Lid and handle of a drop-in drone battery. Datum: centre of the case's rim, z 0; forward is -y.

- Case: 78.8 x 198.8 inside. Two 2.9 mm screws come through each end wall at x ±22, z -5.
- Aircraft roof: at z -0.8, falling away at 45° beyond y ±108. A foam ring, 4 x 4, from 86 x 206 to 94 x 214, must seal on it at 30% squeeze.
- Four latch sliders at y ±46, x 10 to 39.4, 22 wide, 9 high, tops at z -3.35, move 5 inward. Their buttons, at x 17.5 to 32.5, are pinched from above; each has a 4 mm spring from x 1.5 to 21.
- A keeper plate under each pair is held by 2.2 mm screws at x ±30, 15 either side of the sliders' middle.

In flight 86 N pass from case to sliders. Once the buttons are pinched, a sprung ejector raises the 22 N pack by 12; from there it is lifted out by this lid. Visible, outdoors, 100 a year.

Slots, slider channels, spring beds and screw bosses in one piece would need a costly mould. At 100 a year the lid is printed in PA12, then sanded and painted, because it is seen.

It is 97 wide and 232 long over its noses, so its rim overlaps the roof. At home only 0.8 is open under it; once the ejector has raised the pack by 12, it gives the fingers a hold. The noses reach 4.7 down and follow the roof's slope.

The gasket groove is 2 deep. With the 0.8 gap to the roof, the 4 mm foam is pressed to 2.8, which is 30%.

Two blocks under the lid reach down to z -12.4 and house the sliders in channels 22.6 wide. Their undersides take the keepers' screws, so the latch load goes straight into thick material. Four bosses take the case's screws.

The top is 3.7 thick, hollowed to 1.8 where nothing is fixed. A sunk arrow shows which way is forward.

The model, in build123d:

```python
"""Battery lid."""

from build123d import *

ARM_Z = 238
CLAMP_H = 15
PLATE_T = 2
UPPER_Z = ARM_Z + CLAMP_H
ROOF_Z = UPPER_Z + PLATE_T
SHELL_TOP = 356
ROOF_T = 2.5
BODY_L = 244
TOP_L = 230
BAY_Y = (TOP_L - BODY_L) / 2  # the battery lies this far ahead of the aircraft's middle
TRAY_FLOOR = 2
SEAT_GAP = 2
BATTERY_Z = ROOF_Z + TRAY_FLOOR + SEAT_GAP
CELL_T = 11.3
CELLS = 6
SPACER_T = 1
LINER_T = 3
CASE_L = 202
CASE_WALL = 1.6
PLAY = 0.3
LID_GAP = 0.8  # the pack can be pushed this far past home, so that its bolts snap in under the roof
STACK_W = CELLS * CELL_T + (CELLS - 1) * SPACER_T
CASE_W, CASE_H = STACK_W + 2 * (LINER_T + CASE_WALL), SHELL_TOP + LID_GAP - BATTERY_Z
LID_W, LID_T, LID_NOSE, LID_SCREW = 97, 3.7, 4.7, (22, 5)
GASKET_W = 4
GASKET_GROOVE = 2
GASKET_OUT = 2
LATCH_Y = 46
LATCH_W = 22
BUTTON_X = (17.5, 32.5)
SLOT_END = 35.5
LATCH_TRAVEL = 5
LATCH_H = 9
LATCH_TAIL = 10
SPRING_D = 4
SPRING_X = (1.5, 21)
LATCH_TOP = -(ROOF_T + LID_GAP + 0.05)  # under the lid's underside: the bolts bear on the roof, and the sliders on their keepers
LATCH_FLOOR = LATCH_TOP - LATCH_H - 0.05
KEEPER_SCREW = (30, 15)
PILOT = {2.2: 1.8, 2.9: 2.3}  # holes for thread-forming screws
DOWN = (0, 0, -1)
SIDES = (1, -1)
CUT = Mode.SUBTRACT
STANDING = (Align.CENTER, Align.CENTER, Align.MIN)


def four(x, y, centre=(0, 0)):
    """The corners of a rectangle, or its two ends if it has no length."""
    return list(dict.fromkeys((centre[0] + i * x, centre[1] + j * y) for j in SIDES for i in SIDES))


def facing(at, way):
    """A place whose z axis points that way."""
    return Plane(origin=at, z_dir=way).location


def rod(d, at, way, length, mode=Mode.ADD):
    with Locations(facing(at, way)):
        Cylinder(d / 2, length, align=STANDING, mode=mode)


def holes(d, points, z, depth):
    """Upright holes from z; a negative depth goes down."""
    with Locations(*[(x, y, min(z, z + depth)) for x, y in points]):
        Cylinder(d / 2, abs(depth), align=STANDING, mode=CUT)


def block(xs, ys, zs, mode=Mode.ADD):
    with Locations((sum(xs) / 2, sum(ys) / 2, sum(zs) / 2)):
        Box(abs(xs[1] - xs[0]), abs(ys[1] - ys[0]), abs(zs[1] - zs[0]), mode=mode)


def both(size):
    return (-size / 2, size / 2)


def outline(points, plane=Plane.XY):
    with BuildSketch(plane) as sketch:
        with BuildLine():
            Polyline(*points, close=True)
        make_face()
    return sketch.sketch


BATTERY = Pos(0, BAY_Y, BATTERY_Z)
LID = BATTERY * Pos(0, 0, CASE_H)
LATCHES = [LID * Pos(0, y, 0) * Rot(0, 0, turn) for y in both(2 * LATCH_Y) for turn in (0, 180)]


def gasket_ring(spare=0):
    with BuildSketch() as sketch:
        for out, mode in ((GASKET_OUT + GASKET_W + spare, Mode.ADD), (GASKET_OUT - spare, CUT)):
            RectangleRounded(CASE_W + 2 * out, CASE_L + 2 * out, 2.5 + out, mode=mode)
    return sketch.sketch


with BuildPart() as part:
    end, inner_w, inner_l = TOP_L / 2, CASE_W - 2 * CASE_WALL - PLAY, CASE_L - 2 * CASE_WALL - PLAY
    half = [(end - 2.5, LID_T), (end + 1, -LID_NOSE), (end - 6.8 + LID_NOSE, -LID_NOSE), (end - 6.8, 0)]  # the noses follow the shell's bevel
    extrude(outline(half + [(-y, z) for y, z in reversed(half)], Plane.YZ), LID_W / 2, both=True)
    chamfer(part.edges().filter_by(Axis.Y).group_by(Axis.Z)[-1], 1)
    extrude(gasket_ring(PLAY), GASKET_GROOVE, mode=CUT)
    for y, length in ((0, 50), (-79, 22), (79, 22)):
        block(both(inner_w - 6), [y + v for v in both(length)], (0, LID_T - 1.8), CUT)
    for y in both(2 * LATCH_Y):
        block(both(inner_w), [y + v for v in both(2 * KEEPER_SCREW[1] + 7)], (LATCH_FLOOR, 0))
        holes(PILOT[2.2], four(*KEEPER_SCREW, (0, y)), LATCH_FLOOR, 7)
    with Locations(*[LID.inverse() * latch for latch in LATCHES]):
        block((LATCH_TAIL - LATCH_TRAVEL - 0.5, CASE_W / 2), both(LATCH_W + 2 * PLAY), (LATCH_FLOOR, LATCH_TOP + PLAY), CUT)
        block((SPRING_X[0], LATCH_TAIL), both(SPRING_D + 0.6), (LATCH_FLOOR, LATCH_TOP - 1), CUT)
        block((BUTTON_X[0] - LATCH_TRAVEL, SLOT_END), both(LATCH_W + 2 * PLAY), (LATCH_TOP, LID_T), CUT)
    for x, j in four(LID_SCREW[0], 1):
        block([x + v for v in both(9)], (j * inner_l / 2, j * (inner_l / 2 - 9)), (-LID_SCREW[1] - 4, 0))
        rod(PILOT[2.9], (x, j * inner_l / 2, -LID_SCREW[1]), (0, -j, 0), 9, CUT)
    extrude(outline([(-8, end - 4), (0, end - 30), (8, end - 4)], Plane.XY.offset(LID_T)), 0.4, dir=DOWN, mode=CUT)  # sunk arrow: this way forward

result = part.part
```
